Design the induction coil of an ion source, 40 a year. It surrounds a quartz cup in vacuum, carries about 26 A at 2 MHz and is cooled by 2 l/min of water at 4 bar. No water joint may lie in the vacuum. The user's hoses are plastic, and the RF is interlocked with the matching unit's terminal cover and with the water flow.

Heights count from the body's rear edge, forward. The cup is 250 mm across, from 100 to 224 mm, with a 280 mm rim at 202 mm. Earthed water tubes surround everything at a radius of 192 mm, and one 6.35 mm tube rises to them at x = -26, y = 152 mm, from height 42 to 186 mm. Both coil ends leave to the rear through feedthroughs at x = ±22, y = -56 mm, with a 6.45 mm bore, and end at -170 mm as 6.35 mm tube for compression fittings. Grid leads cross at y = 0, height 70 mm, on both sides. Four insulating combs, cut to suit, will carry the winding. The matching unit tunes 3 to 6 µH; the metal round the coil takes about 30% off its value in free air.

One unbroken copper tube serves as conductor and water pipe, so the only water joints are the fittings in air. These are live, with about 1.1 kV between them at 26 A, so metal hoses must never be joined to them. It is 6.35 × 0.9: the fittings set the outside, and a 4.55 bore is left for water. At 2 MHz the current runs in the outer 0.05 mm, so a thicker wall would gain nothing.

The winding has a mean radius of 135, which leaves 6.8 to the quartz and 12.9 to the rising water tube. With 3.5 turns at 16 pitch, Wheeler's formula gives about 5 µH in free air, so about 3.5 in place. It spans heights 118 to 174, beside the cup and behind its rim.

The half turn puts the two ends on opposite sides. Each leg runs down at y = -56, crosses inward at height 55, clear of the grid leads, and goes straight out through its feedthrough. All corners have one radius, 16, with straights between them, so one bending tool makes them all.

The model, in CadQuery:

```python
"""RF coil."""

import cadquery as cq

TUBE_D = 6.35
TUBE_T = 0.9
TUBE_END_Z = -170
COIL_R, COIL_PITCH, COIL_TURNS, COIL_Z = 135, 16, 3.5, 118  # 4.8 uH free, 3.5 in place
COIL_BEND, COIL_CROSS_Z, RF_X, RF_Y = 16, 55, 22, -56


def coil_leg(side, z):
    """From the water connection through the feedthrough to an end of the winding."""
    port, edge = side * RF_X, side * COIL_R
    return [(port, RF_Y, TUBE_END_Z), (port, RF_Y, COIL_CROSS_Z), (edge, RF_Y, COIL_CROSS_Z), (edge, RF_Y, z), (edge, 0, z)]


def tube(path, is_frenet):
    plane = cq.Plane(origin=path.endPoint(), xDir=(1, 0, 0), normal=(0, 1, 0))
    return (
        cq.Workplane(plane)
        .circle(TUBE_D / 2)
        .circle(TUBE_D / 2 - TUBE_T)
        .sweep(path, isFrenet=is_frenet)
    )


COIL_LEGS = [coil_leg(1, COIL_Z), coil_leg(-1, COIL_Z + COIL_TURNS * COIL_PITCH)]

legs = [
    [cq.Vector(*point) for point in leg]
    for leg in COIL_LEGS
]
half_turn = cq.Wire.makeHelix(COIL_PITCH, COIL_PITCH / 2, COIL_R)

coil = cq.Workplane("XY")
for leg in legs:
    coil = coil.union(tube(cq.Wire.makePolygon(leg).fillet(COIL_BEND), False))
for i in range(round(2 * COIL_TURNS)):
    place = cq.Location(cq.Vector(0, 0, COIL_Z + i * COIL_PITCH / 2), cq.Vector(0, 0, 1), 180 * i)
    coil = coil.union(tube(half_turn.moved(place), True))

result = coil
```
